- Gives a 420 g robot its grip on a smooth, painted ring; two per robot, 1,000 a year.
- Datum: inner end of the aluminium hub, on its axis; z outward.
- Hub: 25 mm across, 21 mm long. Grooves 0.5 mm deep at z 1.5 to 3.5 and 11 to 13; straight knurl from z 4 to 10.5.
- The hub's M4 set screw lies radially at z 16.5 and must be reachable with the wheel on.
- The axle runs 16.5 mm above the ring. The robot's body is 17.5 mm ahead of the axle, and its side wall is at z -1. Up to 12 mm above the ring, a radius of 4.2 mm fills the corner between the two.
- Rim force: 7 N rated, 23 N at motor peak, both ways, plus side scrub whenever the robot spins.

Grip limits how hard the robot pushes, so the tread is soft silicone. A stretched-on ring could creep under 23 N and be dragged sideways in spins. I mould the tyre straight onto the primed hub: it fills the knurl, which drives it, and forms two ribs in the grooves, which hold it sideways.

The axle height gives 33 mm outside, so the rubber is 4 mm thick, and it clears the body by 1 mm ahead and by 0.8 mm at the filled corner, beside its inner shoulder. At 20 mm wide it covers nearly the whole hub and leaves 0.5 mm of metal at each end. The shoulders have a radius of 0.8 mm.

A 5 mm hole through the tread leads a key to the set screw, and the mould forms it with a side pin. It leaves a strip of 1.5 mm at the outer edge, the first place to look for tearing. A worn tyre is replaced together with its hub.

CAD program (CadQuery, mm):

```python
"""Tyre. Moulded on the hub, in the hub's coordinates."""

import cadquery as cq

TYRE_D, TYRE_W, TYRE_EDGE = 33, 20, 0.8
HUB_D = 25
HUB_L = 21
HUB_PROUD = (HUB_L - TYRE_W) / 2
GROOVES, GROOVE_W, GROOVE_DEPTH = (1.5, 11), 2, 0.5  # they keep the tyre from walking off
LOCK_Z = 16.5
LOCK_HOLE_D = 5  # way through the tread

tyre = (
    cq.Workplane("XY", origin=(0, 0, HUB_PROUD))
    .circle(TYRE_D / 2)
    .circle(HUB_D / 2)
    .extrude(TYRE_W)
    .faces("<Z or >Z")
    .edges(cq.selectors.RadiusNthSelector(-1))
    .fillet(TYRE_EDGE)
)

for z in GROOVES:
    tyre = tyre.union(
        cq.Workplane("XY", origin=(0, 0, z))
        .circle(HUB_D / 2 + GROOVE_DEPTH)
        .circle(HUB_D / 2 - GROOVE_DEPTH)
        .extrude(GROOVE_W)
    )

tyre = tyre.cut(
    cq.Workplane("YZ", origin=(0, 0, LOCK_Z)).circle(LOCK_HOLE_D / 2).extrude(TYRE_D)
)

result = tyre
```
